This small pivot carries the front of a robot's wrist, which swings ±91° on it. Four thin wires, a bundle of about 2.4 mm, must pass through it. Measure forward from the wrist's centre.
- The wrist's aluminium housing has a reamed 6 mm bore from 13.3 to 20.3, then a 9 mm counterbore to its skin at 21.
- The wires arrive down a 2.5 mm hole in the housing, square to the pivot, 19 from the centre and from one side only.
- The forearm's bronze bush, 6 mm bore, lies from 23 to 28.
- A magnetic ring, bore 8.06, sits between 21.3 and 22.7.
- A plastic liner, 4 mm outside and 7.5 long, protects the wires at the outer end.

The radial load at the bush peaks at 210 N. The fitter can't see the wire hole once the pivot is started. We build 300 a year.

A 6 mm pivot with wires inside has little wall left, so it is steel: C45, turned and drilled, with both ends ground in one holding so that the wrist runs true.

The inner end is 6.03 mm, a press fit in the housing. An 8 mm collar stops it at 20.3, carries the magnetic ring and ends 0.1 mm short of the bush. The running end is 5.96 mm.

A 4 mm bore goes right through and takes the liner. A 2.8 mm hole in one side, at 18.8, lets the wires turn from the housing into the bore. The housing's hole begins at 17.75. Further in, at 18.4, the pivot's hole would end at 19.8, and the 2.05 mm that they shared wouldn't pass the 2.4 mm bundle. At 18.8 it ends at 20.2, opens 2.45 mm to the wires and stops 0.1 mm short of the collar. A small spot on the collar, on the same side, shows the fitter which way to press it in.

The wire hole is the weak section, 6.7 mm from the middle of the bush and with about half the modulus left: at most 210 × 6.7 / 8.7 mm³ = 162 MPa, below the steel's yield. The bush sees 210 / (6 × 5) = 7 MPa.

The part in CadQuery (millimetres):

```python
"""Trunnion."""

import math
import cadquery as cq

SLIP = 0.04
EAR_GAP = 23
CAP_SCREW_CIRCLE = 38
TRUNNION_D = 6
TRUNNION_SEAT = 20.3
RIBBON_HOLE = 2.5
BUSH_L = 5
TRUNNION_BORE = 4


def tan(angle):
    return math.tan(math.radians(angle))


def trunnion_seats():
    return [(TRUNNION_D + 0.03, TRUNNION_SEAT - 5, TRUNNION_SEAT), (TRUNNION_D - SLIP, EAR_GAP - 0.1, EAR_GAP + BUSH_L)]


def make_trunnion():
    """Hollow, for the wrist's wires; z runs forward from the wrist's centre. It is pressed in with the spot on its collar toward the side from which the wires arrive."""
    (pressed, start, _), (running, collar, end) = trunnion_seats()
    edge = 0.2

    pressed_seat = cq.Workplane("XY", origin=(0, 0, start)).circle(pressed / 2).extrude(TRUNNION_SEAT - start)
    running_seat = cq.Workplane("XY", origin=(0, 0, collar)).circle(running / 2).extrude(end - collar)
    body = (
        cq.Workplane("XY", origin=(0, 0, TRUNNION_SEAT))
        .circle(TRUNNION_D / 2 + 1)
        .extrude(collar - TRUNNION_SEAT)
        .edges("%CIRCLE")
        .chamfer(edge)
        .union(pressed_seat)
        .union(running_seat)
    )
    bore = cq.Workplane("XY", origin=(0, 0, start)).circle(TRUNNION_BORE / 2).extrude(end - start)
    body = body.cut(bore).faces("<Z or >Z").edges().chamfer(edge)

    ribbon_hole = (
        cq.Workplane("YZ", origin=(TRUNNION_D / 2 - 2, 0, CAP_SCREW_CIRCLE / 2 - 0.2))
        .circle((RIBBON_HOLE + 0.3) / 2)
        .extrude(2.5)
    )
    spot = (
        cq.Workplane("XZ", origin=(TRUNNION_D / 2 + 1, 0, collar - 1.3))
        .polyline([(0.5, 0), (0.5, 0.5), (-0.5, 0.5), (-0.5 - 0.5 * tan(31), 0)])
        .close()
        .revolve(360, (0, 0), (1, 0))
    )
    return body.cut(ribbon_hole).cut(spot)


result = make_trunnion()
```
